- Upright on the hinge side of a small wire door to an animal house.
- Datum: the door's lower end; depths are from its front face.
- The door is 312 mm high. Two rails, 30 mm wide and 18 mm thick, meet the stile at the bottom and top. Their tenons are 8 mm thick, 25 mm wide from the door's end, and 6.5 mm long.
- Two butt hinges with 40 mm leaves sit on its outer edge, centred at 70 and 242 mm. Each leaf has two 3 x 16 mm screws, 13 mm above and below its centre and 6 mm behind the front face.
- Wire mesh is stapled to the back; the staples go 14.2 mm into the wood and must not come through the front.
- An animal may push outward with 50 N.
- Outdoors all year; 5,000 needed annually.

Spruce of 30 x 18 mm matches the rails and leaves 3.8 mm of wood in front of the staples' points. A 50 N push at the stile's end, 70 mm beyond a hinge's centre, gives 3,500 / 1,620 = 2.2 MPa, so strength does not govern.

The hinge screws go into the outer edge, where they have 30 mm of depth. Their 2.1 mm pilots are 15.5 mm deep, at 57, 83, 229 and 255 mm.

The same edge takes a countersunk 45 mm screw into each rail, at 15 and 297 mm. The hinge leaves start at 50 mm and end at 262 mm, so they clear the screw heads.

On the inner edge a mortise at each end, 8.2 mm wide and 7 mm deep, gives the tenon 0.5 mm of spare depth. It runs out at the stile's end, and its round inner end is hidden under the rail. The stile is crosscut, mortised on edge and drilled.

The model, in CadQuery:

```python
"""Mesh door hinge stile.

It lies along x from its lower end, with its outer edge at y = 0 and the door's front face at z = -9.
"""

import cadquery as cq

BAR_W, BAR_T = 30, 18
TENON_T, FIT = 8, 0.2  # glued stub tenons
SLOT_W = TENON_T + FIT
SET_IN = 5  # edge shoulder of a tenon, which covers the mortise's round end
SHALLOW = 7  # depth of mortises
SILL = 512
LINTEL = 860
END_PLAY = 0.5
GAP = 3
HOUSE_DOOR_H = LINTEL - BAR_W - SILL - 2 * GAP
SCREWS = {"Frame screw": (3.5, 45), "Hinge screw": (3, 16)}
CLEARANCE_DRILL, PILOT_DRILL = {3.5: 3.8}, {3: 2.1}
HINGE_T = 1
HINGE_HOLE_X, HINGE_HOLE_Y = 7.5, 13
HINGE_IN, HINGE_OUT = 70, 1.5  # from the door's ends, and the pin before its face

height = HOUSE_DOOR_H
face = -1

# They end under the shoulders of the rails, and run out at the bar's ends.
mortise = BAR_W - SET_IN - END_PLAY
mortise_middles = [(mortise / 2, 0), (height - mortise / 2, 0)]

rail_middles = [(BAR_W / 2, 0), (height - BAR_W / 2, 0)]
frame_d = SCREWS["Frame screw"][0]

# Leaves on the stile's edge, with the knuckles before its outer face.
hinge_z = face * (BAR_T / 2 + HINGE_OUT - HINGE_HOLE_X)
hinge_holes = [
    (x + dx, hinge_z)
    for x in (HINGE_IN, height - HINGE_IN)
    for dx in (-HINGE_HOLE_Y, HINGE_HOLE_Y)
]
hinge_d, hinge_length = SCREWS["Hinge screw"]

result = (
    cq.Workplane("XY")
    .box(height, BAR_W, BAR_T, centered=(False, False, True))
    # Round-ended mortises
    .copyWorkplane(cq.Workplane("XZ", origin=(0, BAR_W, 0)))
    .pushPoints(mortise_middles)
    .slot2D(mortise + SLOT_W, SLOT_W)
    .cutBlind(SHALLOW)
    # A screw hole for each rail
    .copyWorkplane(cq.Workplane("XZ"))
    .pushPoints(rail_middles)
    .cskHole(CLEARANCE_DRILL[frame_d], 2 * frame_d, 90, depth=BAR_W)
    # Pilot holes for the hinges
    .copyWorkplane(cq.Workplane("XZ"))
    .pushPoints(hinge_holes)
    .hole(PILOT_DRILL[hinge_d], hinge_length - HINGE_T + END_PLAY)
)
```
